Paper trim collects behind an opening in a machine's rear panel, and the operator clears it out by hand, without tools. The opening is 340 mm square; around its centre the panel has four M5 threads on a 365 mm square. Taken from the same centre, an inductive safety switch sits 162 mm to one side and 140 mm up, with its end 6 mm inside the panel's outer face; it reaches 8 mm and must stop the machine whenever the opening is uncovered. Make 120 a year, for a dusty hall.

The switch decides the material. It has to sense the hatch itself across 6 mm, out of a reach of 8 mm, and steel gives an inductive switch its full reach where aluminium would not. So the hatch is a flat piece of 2 mm DC01, laser-cut and powder-coated against rust.

At 390 mm square it laps the opening by 25 mm on every side, which covers the threads and keeps trim in. Four 5.5 mm holes on the 365 mm square take M5 thumb screws. No edge is bent: the panel backs the sheet all round, and the hatch carries no load but loose paper. The corners are rounded to 10 mm for the hands that lift it. It weighs 0.39 x 0.39 x 0.002 x 7850 = 2.4 kg, easy to hold in one hand.

A plain sheet would not surely stop the machine. With three screws out it could swing down on the fourth, the one 47 mm from the switch, and bare about half the opening while the switch still senses steel. So four 10 mm pins of mild steel stand in the corners of the opening, 1 mm from its edges. The far pins stop it almost at once, but a pull on the hatch's far side can lift them out while the switch still senses steel. Then the nearest pin must hold it alone. That pin sits 18.5 mm below that last screw, whose hole has 0.25 mm of play, and lets the hatch turn by (1 + 0.25) / 18.5 = 0.068 rad. At the opening's far edges, 352.5 mm from the screw, that is 0.068 x 352.5 = 24 mm, within the 25 mm lap, so the opening stays covered. The nearest pin comes free only when the hatch is 4 mm out beside it, and the switch loses the hatch at 8 - 6 = 2 mm.

The pins are 10 mm long and sit in laser-cut holes, 4 mm proud of both faces, so the hatch can go on either way round. They end 2 mm short of the switch. Each is tack-welded before coating, on the side toward the hatch's middle, where the bead keeps off the panel.

CAD program (CadQuery, mm):

```python
"""Waste hatch."""

import cadquery as cq

CLEAR = {4: 4.5, 5: 5.5, 6: 6.6, 8: 9, 10: 11, 12: 13.5, 16: 17.5}
SHEET = 2
WASTE_OUTLET = (340, 340)
HATCH_LAP = 25
HATCH_PIN, HATCH_PIN_GAP = (10, 4), 1  # across, and proud of each face; from the opening's edges


def slab(length, width, t, r=5):
    """A plate that stands on z = 0."""
    return cq.Workplane("XY").rect(length, width).extrude(t).edges("|Z").fillet(r)


def make_waste_hatch():
    """Shuts the opening in the rear panel; the machine stops when it is off"""
    plate = (
        slab(*[size + 2 * HATCH_LAP for size in WASTE_OUTLET], SHEET, 10)
        .faces(">Z")
        .workplane()
        .rect(*[size + HATCH_LAP for size in WASTE_OUTLET], forConstruction=True)
        .vertices()
        .hole(CLEAR[5])
    )
    # pins in the opening's corners keep the hatch from swinging on its last screw
    pins = (
        cq.Workplane("XY")
        .workplane(offset=-HATCH_PIN[1])
        .rect(*[size - 2 * HATCH_PIN_GAP - HATCH_PIN[0] for size in WASTE_OUTLET], forConstruction=True)
        .vertices()
        .circle(HATCH_PIN[0] / 2)
        .extrude(SHEET + 2 * HATCH_PIN[1])
    )
    return plate.union(pins)


result = make_waste_hatch()
```
